On a carton gripper, a small air cylinder swings a folding frame, and its rear end needs a pivot held away from the gripper's side. The pivot is a bought shoulder screw, 6 mm across and 12.2 long with 9.5 mm of M5 thread, and the cylinder's middle must run 33.2 mm out from the face of a 20 mm square bar, which has a 5.5 mm hole through it for an M5 × 30 screw from behind. The cylinder's rear cover is 20 mm across and begins 8 mm from the pivot's axis. The cylinder pushes and pulls across the pivot with up to 121 N, and with 0.9 kN if somebody leans on the closed frame; mass counts because a robot carries it, and 60 are made a year.

Half the shoulder's length is 6.1, so the post must be 33.2 - 6.1 = 27.1 long. A turned cylinder with its outer end stepped down does the job. It is tapped M5 from both ends so the threads meet in the middle. The screw from behind enters 10 and the shoulder screw 9.5, so they never touch.

The diameter follows from the leaning load. 0.9 kN at 33.2 gives about 30 N m at the foot. Bending stress in a 16 mm post with an M5 hole is 30,000 / 398 = 75 MPa, well within 6061-T6. The foot tips about its edge, 8 mm from the screw, so the M5 must clamp with about 3.8 kN; a thinner post would ask for more. At 16 mm it also stays inside the bar's 20 mm face.

A plain 16 mm post would touch the cylinder's rear cover, which begins 8 mm from the pivot's axis, just the post's radius, and reaches 10 - 6.1 = 3.9 mm past the post's end. So the outer 5 mm is turned down to 14 mm, which leaves a gap of 1 mm for the cylinder to swing. At the step the leaning load has an arm of only 6.1 + 5 = 11.1 mm, and the stress is 10,000 / 265 = 38 MPa, less than at the foot.

Aluminium keeps the pair light on the gripper. The ends are chamfered and the post is anodised.

CAD program (CadQuery, mm):

```python
"""Cylinder post."""

import cadquery as cq

BAR = 20
CARRIER_Y = 91.5
BLOCK_T = 10
FRAME_IN = CARRIER_Y + BAR / 2 + BLOCK_T + 1.2  # half the room between the frame's long bars
LEVER_T = 4
CYLINDER_EYE = 12.2
CYLINDER_Y = FRAME_IN + BAR + LEVER_T / 2

CYLINDER_POST_L = CYLINDER_Y - CYLINDER_EYE / 2 - CARRIER_Y - BAR / 2
POST_END_R, POST_END_L = 7, 5  # the outer end is turned down to clear the cylinder's rear cover
CYLINDER_POST_OUTLINE = [(0, 0), (8 - 0.3, 0), (8, 0.3),
                         (8, CYLINDER_POST_L - POST_END_L), (POST_END_R, CYLINDER_POST_L - POST_END_L),
                         (POST_END_R, CYLINDER_POST_L - 0.5), (POST_END_R - 0.5, CYLINDER_POST_L),
                         (0, CYLINDER_POST_L)]

result = (
    cq.Workplane("XZ")
    .polyline(CYLINDER_POST_OUTLINE)
    .close()
    .revolve(360, (0, 0, 0), (0, 1, 0))
    .faces("<Z").workplane(origin=(0, 0, 0))
    .hole(5, CYLINDER_POST_L / 2)
    .faces(">Z").workplane(origin=(0, 0, 0))
    .hole(5, CYLINDER_POST_L / 2)
)
```
